- Landing legs of a drone are hollow boxes; this is the wall across the arm, two to a leg.
- Heights are from the ground. The arm's floor is at 97 mm over the leg's inner edge and about 0.7 mm higher over its outer edge; the top of the rubber pad is at 3 mm.
- Side walls: 4 mm thick, inner faces 33 mm apart, with edge notches 4 mm deep and 22.2 mm high, centred at 65 and 30 mm.
- On one leg a battery cable, 8.5 mm thick, crosses the web's face level at 49.5 mm. A 3.6 mm cable tie must hold it there.
- A hard landing puts 572 N up and 286 N sideways on one leg.
- Wet grass, ash and stones.
- Yearly need: 120.

Sideways drift tries to fold the leg's two sides over like a parallelogram, and this wall stops it. It is laser-cut from 4 mm birch plywood, the same thickness as the notches are deep.

The body fills the space between the sides, 33 mm wide and 94 mm high. At the leg's inner edge that reaches the floor, so the wall there also takes part of the upward load. Two pairs of tabs, 22 mm high, reach 41 mm across and end flush with the sides' outer faces. They are long, because the glue in these joints carries the shear.

Two upright slots of 10 × 22 mm, centred 67 and 32 mm above the ground, leave a bridge 13 mm high between them. Its middle is at 49.5 mm, level with the cable, so a tie goes through both slots and round the cable. All webs have the slots, so any of them fits any leg. A notch in the lower edge, 12 mm wide and 11 mm high, drains the leg over the top of the pad. It is open at the bottom because a closed slot with its lower edge at 10 mm would let 7 mm of water and ash stand inside against the plywood. On each side of the notch, 10.5 mm of the wall still stands on the pad.

CAD program (CadQuery, mm):

```python
"""Leg web. Lies flat: x is across the arm and y is up, with y = 0 at the top of the arms, 205 mm above the ground."""

import cadquery as cq

PLY = 4
STAND = 205  # ground to the top of the arms
ARM_OUT = 41
ARM_IN = ARM_OUT - 2 * PLY  # between the sides
DEPTH = 104  # from the top of the arms down to the upper face of the arm's floor, which is PLY thick
FOOT_T = 3
LEG_SLOTS, LEG_SLOT = (-138, -173), (22, 10)
LEG_FINGERS, LEG_FINGER = (-140, -175), 22
LEG_DRAIN = (12, 11)  # a notch in the lower edge: width, height

web = (
    cq.Workplane("XY")
    .box(ARM_IN, STAND - FOOT_T - DEPTH - PLY, PLY, centered=(True, False, False))
    .translate((0, FOOT_T - STAND, 0))
)

fingers = cq.Workplane("XY").pushPoints([(0, y) for y in LEG_FINGERS]).rect(ARM_OUT, LEG_FINGER).extrude(PLY)
slots = cq.Workplane("XY").pushPoints([(0, y) for y in LEG_SLOTS]).slot2D(*LEG_SLOT, angle=90).extrude(PLY)
drain = (
    cq.Workplane("XY")
    .box(LEG_DRAIN[0], 2 * LEG_DRAIN[1], PLY, centered=(True, True, False))
    .edges("|Z")
    .fillet(2)
    .translate((0, FOOT_T - STAND, 0))  # its lower half lies below the web
)

result = web.union(fingers).cut(slots).cut(drain)
```
